- Fixed foot of a six-axis robot arm; it carries the first axis' gearbox and the cable entry. 500 a year.
- Datum: centre of the underside, X forward, Z up.
- Plinth: four M16 on a 260 mm square; 12 mm dowels at X 135, Y ±100.
- Gearbox output: face at Z 176, spigot Ø150, eight M10 on a 118 circle, 8 mm pin at X 59. Its body above is Ø182, and Ø222 from Z 212.
- Cable tube Ø50 on the axis, fixed from below by four M5 on a 68 circle.
- A turning post sweeps radii 141 to 179 down to Z 202.
- That post tips a 25 mm square steel bar, centred at X 160, on a 12 mm pin at Z 40. The bar leans 13.5° either way and bends over an edge at Z 142.
- A steel plate 116 × 120 × 8 keeps the bar in: at X 172.8, centred at Z 80, with four M8 on 90 × 72.
- Connector panel 164 × 130 at X −264; battery lid 108 × 126 at Y 86, X −206; both centred at Z 82. Four M5 on 150 × 114 hold the panel, four M4 on 96 × 112 the lid.
- Cable clips, M5: at X −190, Y −14.8, Z 102 and at X −172, Y −48.3, Z 62. Earth screw, M4: under the deck at X −50.
- Old grease leaves by an M10 × 1 plug in the wall at X 0, Y 136, Z 167.5.
- Loads: 2,000 N m tilting, 1,225 N m about Z. In a crash the post pushes the bar with up to 30 kN, which is 4,800 N m about Z.
- Grinding dust, splashes.

The tilt pulls two anchor bolts with about 2,000 / 0.26 / 2 ≈ 4 kN each, and a crash pushes each of the four sideways with 4,800 / 0.184 / 4 ≈ 6.5 kN. Both are little for an M16, so stiffness matters more than strength, except at the bar's edge. This piece never moves, so its mass loads no axis. I choose cast iron, sand cast round a core and milled on its seats.

A tapering drum with 8 mm walls stands on a foot 300 mm square and 20 thick. Its outside stays inside the post's sweep. A 16 mm deck at Z 176 carries the gearbox, and the wall runs on up to Z 222 as a cup round it. The foot is open below, so the deck's eight screws and the cable tube go in from underneath.

A box at the rear opens into the drum, with a 136 × 96 window for the connector and an 84 × 96 one for the batteries. At the front a thick pad holds two crossed slots, 25.6 wide at ±13.5°. The bar lies flat against one flank or the other, and the pad ends at Z 142 to give the edge that it bends over. A crash presses that edge with about 30 × 162 / 102 ≈ 48 kN. The iron beside it is 25 thick and stands 26 out from the slot's floor. If 40 mm of its height share the load, it bends with 48,000 × 13 / (40 × 25² / 6) ≈ 150 MPa. Grey iron GJL-250 bears about 200 in such a wall, so I ask for that grade.

CAD program (FreeCAD, mm):

```python
"""Base."""

import math
import FreeCAD as App
import Part
from FreeCAD import Vector

STOCK = 3  # on the machined faces of a casting
LEAD = 0.8  # lead-in chamfer of a seat
PITCH = {3: 0.5, 4: 0.7, 5: 0.8, 6: 1, 8: 1.25, 10: 1.5, 12: 1.75, 25: 1.5}
CLEAR = {3: 3.4, 4: 4.5, 5: 5.5, 6: 6.6, 8: 9, 10: 11}
PORT_PITCH, PORT_THREAD = 1, 10  # for a grease plug, DIN 908 M10 x 1
CLIP_REACH = 20
CLIP_BAND = 2.3
NOTCH_W, NOTCH_DEEP = 4, 3  # at an axis' zero, one gauge key drops into a notch of each link


def plane(origin, x_dir, z_dir):
    x, z = Vector(*x_dir), Vector(*z_dir).normalize()
    return App.Placement(Vector(*origin), App.Rotation(x, z.cross(x), z, "ZXY"))


def on_x(x, y=0, z=0, way=1):
    return plane((x, y, z), (0, 1, 0), (way, 0, 0))


def on_y(y, x=0, z=0, way=1):
    return plane((x, y, z), (1, 0, 0), (0, way, 0))


def on_z(z, x=0, y=0, way=1):
    return plane((x, y, z), (1, 0, 0), (0, 0, way))


def polar(r, angle):
    return r * math.cos(math.radians(angle)), r * math.sin(math.radians(angle))


def ring(pcd, n, start=None):
    """Places on a bolt circle; without a start they straddle the axes."""
    return [polar(pcd / 2, (180 / n if start is None else start) + 360 * k / n) for k in range(n)]


def grid(w, h):
    return [(w / 2, h / 2), (-w / 2, h / 2), (-w / 2, -h / 2), (w / 2, -h / 2)]


def moved(face, u, v, w=0):
    return face * App.Placement(Vector(u, v, w), App.Rotation())


def spun(face, angle):
    return face * App.Placement(Vector(0, 0, 0), App.Rotation(Vector(0, 0, 1), angle))


# hollow cycloidal reducer 50C, 32.5 to 1, 490 N m
# Heights run from its flange's seat toward its output; here it hangs output down from Z 232.
J1_OUTPUT = (150, -12, 56)  # diameter, from, to
J1_THREADS = (118, 8, 10, 18)  # circle, count, thread, depth
J1_DOWELS = (118, 1, 8, 24)  # the locating pin in the output: circle, count, diameter, length; half of it stands out
J1_SEAT = 232
FOOT, FOOT_T, FOOT_HOLES = 300, 20, 260
BASE_TOP, BASE_D, BASE_WALL = 222, 282, 8
DECK, DECK_T = J1_SEAT - J1_OUTPUT[2], 16
BOX_REAR, BOX_W, BOX_H = -264, 172, 156
REAR_Z = 82
REAR_FACE = on_x(BOX_REAR, 0, REAR_Z, -1)
REAR_WINDOW = (136, 96)
PANEL_SCREWS = grid(150, 114)
SIDE_FACE = on_y(BOX_W / 2, -206, 82)
SIDE_WINDOW = (84, 96)
LID_SCREWS = grid(96, 112)
J1_STOP_R = 160
DOG_BAR = 25
DOG_PIVOT = 40
DOG_MOUTH = 142
DOG_PLAY = 0.6
DOG_PIN_D = 12
DOG_TILT = 13.5
DOG_PAD_W = 124
DOG_PLATE_UP = 40
DOG_FLOOR_X = J1_STOP_R - (DOG_BAR + DOG_PLAY) / 2
DOG_SEAT_X = J1_STOP_R + (DOG_BAR + DOG_PLAY) / 2
DOG_FLOOR, DOG_SEAT = on_x(DOG_FLOOR_X, 0, DOG_PIVOT), on_x(DOG_SEAT_X, 0, DOG_PIVOT)
DOG_SCREWS = [(u, v + DOG_PLATE_UP) for u, v in grid(90, 72)]
GREASE_OUT_Y, GREASE_OUT_Z = 40, 167.5  # old grease leaves under the J1 reducer, and through the deck to a plug in the wall
TUBE_D = 50
TUBE_PCD = 68
BASE_UNDER = on_z(DECK - DECK_T, way=-1)
TRUNK_D, BASE_EARTH_AT = 25, (-50, 0)
TRUNK_CLIP_FACE = plane((-190, -TRUNK_D / 2 - CLIP_BAND, REAR_Z), (0, 0, 1), (0, 1, 0))
BASE_BUNDLE, BUNDLE_Y = 20, -36  # the leads of J1, J2 and the force sensor, in their clip
LEAD_CLIP_FACE = plane((-172, BUNDLE_Y - BASE_BUNDLE / 2 - CLIP_BAND, REAR_Z), (0, 0, -1), (0, 1, 0))
# face, diameter, depth, lead
BASE_SEATS = {
    "carrier": (on_z(DECK + 4), J1_OUTPUT[0], 4, LEAD),
    "tube": (on_z(DECK), TUBE_D, DECK_T, 0),
    "tube O-ring": (BASE_UNDER, TUBE_D + 4, 3.4, 0.4),
    "sump": (on_z(DECK), 90, 2, 0)}
# face, places, diameter, depth, kind, counterbore
BASE_HOLES = {
    "anchor": (on_z(FOOT_T), grid(FOOT_HOLES, FOOT_HOLES), 18, FOOT_T + 0.5, "drill", (32, 2)),
    "dowel": (on_z(0, way=-1), [(FOOT_HOLES / 2 + 5, 100), (FOOT_HOLES / 2 + 5, -100)], 12, FOOT_T + 2, "ream"),
    "carrier": (BASE_UNDER, ring(*J1_THREADS[:2]), CLEAR[10], DECK_T),
    "carrier dowel": (BASE_UNDER, ring(*J1_DOWELS[:2], 0), J1_DOWELS[2], DECK_T, "ream"),
    "sump": (on_z(DECK - 2), [(0, GREASE_OUT_Y)], 8 - PITCH[8], 9),
    "grease": (on_y(139, 0, GREASE_OUT_Z), [(0, 0)], 10, 139 - GREASE_OUT_Y, "port", (16, 3)),
    "dog plate": (DOG_SEAT, DOG_SCREWS, 8, 15, "tap"),
    "dog pin": (DOG_FLOOR, [(0, 0)], DOG_PIN_D, 16, "ream"),
    "tube": (BASE_UNDER, ring(TUBE_PCD, 4), 5, 9, "tap"),
    "earth": (BASE_UNDER, [BASE_EARTH_AT], 4, 6, "tap"),
    "trunk clip": (TRUNK_CLIP_FACE, [(CLIP_REACH, 0)], 5, 8, "tap"),
    "lead clip": (LEAD_CLIP_FACE, [(CLIP_REACH, 0)], 5, 8, "tap"),
    "panel": (REAR_FACE, PANEL_SCREWS, 5, 10, "tap"),
    "lid": (SIDE_FACE, LID_SCREWS, 4, 8, "tap")}
BASE_DRAINS = [(plane((x, y, DECK + 2.2), (0, 0, 1), (x, y, 0)), [(0, 0)], 6, 18) for x, y in ring(BASE_D - 6, 4)]  # from the cup round the reducer to the outside
BASE_NOTCH = (122, 142)  # along the radius at 90 degrees


def revolved(profile, axis=App.Placement()):
    """Revolves a closed run of (radius, height) about the normal of axis; a third number rounds its corner."""
    corners = [Vector(r, 0, h) for r, h, *_ in profile]
    edges, last = [], corners[-1]
    for i, (corner, (_, _, *radii)) in enumerate(zip(corners, profile)):
        start = end = corner
        arcs = []
        for radius in radii:
            back = (corners[i - 1] - corner).normalize()
            ahead = (corners[i + 1] - corner).normalize()
            half = back.getAngle(ahead) / 2
            start = corner + back * (radius / math.tan(half))
            end = corner + ahead * (radius / math.tan(half))
            middle = corner + (back + ahead).normalize() * (radius / math.sin(half) - radius)
            arcs.append(Part.Arc(start, middle, end).toShape())
        edges += [Part.LineSegment(last, start).toShape(), *arcs]
        last = end
    solid = Part.Face(Part.Wire(edges)).revolve(Vector(0, 0, 0), Vector(0, 0, 1), 360)
    return solid.transformed(axis.toMatrix())


def rod(face, d, length):
    """A cylinder that stands on face."""
    return Part.makeCylinder(d / 2, length).transformed(face.toMatrix())


def outline(w, h, r, z=0):
    """A rectangle round the Z axis, with rounded corners if r is not 0."""
    x, y = w / 2, h / 2
    if not r:
        return Part.makePolygon([Vector(-x, -y, z), Vector(x, -y, z), Vector(x, y, z), Vector(-x, y, z), Vector(-x, -y, z)])
    u, v = x - r, y - r
    up = Vector(0, 0, 1)
    return Part.Wire([
        Part.makeLine(Vector(-u, -y, z), Vector(u, -y, z)),
        Part.makeCircle(r, Vector(u, -v, z), up, 270, 360),
        Part.makeLine(Vector(x, -v, z), Vector(x, v, z)),
        Part.makeCircle(r, Vector(u, v, z), up, 0, 90),
        Part.makeLine(Vector(u, y, z), Vector(-u, y, z)),
        Part.makeCircle(r, Vector(-u, v, z), up, 90, 180),
        Part.makeLine(Vector(-x, v, z), Vector(-x, -v, z)),
        Part.makeCircle(r, Vector(-u, -v, z), up, 180, 270)])


def slab(face, w, h, r, length, taper=0):
    """A rounded block that stands on face."""
    if taper:
        less = 2 * length * math.tan(math.radians(taper))
        block = Part.makeLoft([outline(w, h, r), outline(w - less, h - less, r - less / 2, length)], True, True)
    else:
        block = Part.Face(outline(w, h, r)).extrude(Vector(0, 0, length))
    return block.transformed(face.toMatrix())


def drill(face, places, d, depth, kind="drill", counterbore=(0, 0)):
    """Tools for like holes in one face, whose normal points away from the metal; a counterbore is (diameter, depth)."""
    r, (wide, deep) = d / 2, counterbore
    mouth = [(0, 4), (wide / 2, 4), (wide / 2, -deep), (r, -deep)] if wide else [(0, 0), (r, 0)]
    if kind == "port":
        thread, end, pitch = deep + PORT_THREAD, depth, PORT_PITCH
    elif kind == "tap":
        thread, end, pitch = depth, depth + 2.5 * PITCH[d], PITCH[d]
    else:
        thread, end, pitch = depth, depth, 0
    if pitch:
        floor = [(r, -thread), (r - pitch / 2, -thread), (r - pitch / 2, -end), (0, -end)]
    else:
        floor = [(r, -depth), (0, -depth)]
    return [revolved(mouth + floor, moved(face, u, v)) for u, v in places]


def bore(face, d, depth, lead):
    """A round bore with a flat floor, sunk into a face."""
    mouth = [(d / 2 + lead, 0), (d / 2, -lead)] if lead else [(d / 2, 0)]
    return revolved([(0, 0), *mouth, (d / 2, -depth), (0, -depth)], face)


def skim(face, w, h=None, height=STOCK + 2):
    """Takes the stock off a face, over a circle of diameter w or a rectangle w by h."""
    return slab(face, w, h, 0, height) if h else rod(face, w, height)


def base_form():
    form = slab(on_z(-STOCK), FOOT + 1, FOOT + 1, 22, FOOT_T + STOCK, taper=2)
    form = form.fuse(revolved([
        (0, 5), (BASE_D / 2 + 5, 5), (BASE_D / 2 + 4.6, FOOT_T + 1), (BASE_D / 2, FOOT_T + 6, 8),
        (BASE_D / 2 - 5, BASE_TOP + STOCK), (0, BASE_TOP + STOCK)]))
    form = form.fuse(slab(on_z(-STOCK, (BOX_REAR - 5.5 - 60) / 2), -BOX_REAR + 5.5 - 60, BOX_W + 11, 12, BOX_H + STOCK, taper=1.1))
    front = DOG_SEAT_X + 5.5
    form = form.fuse(slab(on_z(-STOCK, (front + 100) / 2), front - 100, DOG_PAD_W + 6, 9, DOG_MOUTH + STOCK, taper=1.1))  # pad of the dog, with the upper half of its slot cast in
    gap = []
    for z, wide, stock in ((DOG_PIVOT, 19, STOCK + 2), (DOG_MOUTH + 1, 68, STOCK - 0.5)):
        x = DOG_FLOOR_X + stock
        gap.append(Part.makePolygon([
            Vector(x, -wide / 2, z), Vector(x + 40, -wide / 2, z), Vector(x + 40, wide / 2, z),
            Vector(x, wide / 2, z), Vector(x, -wide / 2, z)]))
    return form.cut(Part.makeLoft(gap, True, True))


def base_room():
    inner, rear = BASE_D / 2 - BASE_WALL, BOX_REAR + 15
    room = revolved([
        (0, -30), (inner - 4, -30), (inner - 4, 14), (inner, 24), (inner - 3, DECK - 22), (inner - 13, DECK - 12), (84, DECK - 12),
        (76, DECK - DECK_T - STOCK), (22, DECK - DECK_T - STOCK), (22, DECK + 10), (0, DECK + 10)])
    room = room.fuse(slab(on_z(12, (rear - 60) / 2), -rear - 60, BOX_W - 26, 8, BOX_H - 12 - BASE_WALL))
    room = room.cut(slab(on_y(60, 0, GREASE_OUT_Z), 20, 20, 7, 80))  # rib round the grease's way out
    room = room.fuse(slab(moved(REAR_FACE, 0, 0, -20), *REAR_WINDOW, 8, 55))
    room = room.fuse(slab(moved(SIDE_FACE, 0, 0, -20), *SIDE_WINDOW, 8, 55))
    for face in (TRUNK_CLIP_FACE, LEAD_CLIP_FACE):  # bosses of the clips
        room = room.cut(revolved([(0, 0), (8, 0), (10, -62), (0, -62)], moved(face, CLIP_REACH, 0)))
    return room


def base_cup():
    inner = BASE_D / 2 - BASE_WALL
    return revolved([
        (0, DECK + STOCK), (71, DECK + STOCK), (72, DECK + 7), (82, DECK + 7), (88, DECK - 1), (inner - 13, DECK - 1),
        (inner - 8, DECK + 5), (inner - 5, BASE_TOP + 10), (0, BASE_TOP + 10)])


base = base_form()
cuts = [
    base_cup(),
    base_room(),
    skim(on_z(0, -50, way=-1), 500, 320),
    skim(on_z(BASE_TOP), 300),
    skim(on_z(DECK + 4), 176),
    skim(BASE_UNDER, 146),
    skim(REAR_FACE, 220, 200, 12),
    skim(moved(SIDE_FACE, -13, 0), 136, 200, 12),
    skim(DOG_SEAT, 160, 240, 12)]
for way in (1, -1):
    cuts.append(slab(spun(DOG_FLOOR, way * DOG_TILT), DOG_BAR + DOG_PLAY, 240, 0, 40))
cuts.append(slab(moved(DOG_FLOOR, 0, 70), DOG_BAR, 80, 0, 40))
cuts += [bore(*seat) for seat in BASE_SEATS.values()]
for tool in cuts:
    base = base.cut(tool)

drills = []
for hole in [*BASE_HOLES.values(), *BASE_DRAINS]:
    drills += drill(*hole)
base = base.cut(drills)

start, end = BASE_NOTCH
base = base.cut(slab(on_z(BASE_TOP - NOTCH_DEEP, 0, (start + end) / 2), NOTCH_W, end - start, 0, NOTCH_DEEP + STOCK))

result = base.removeSplitter()
Part.show(result)
```
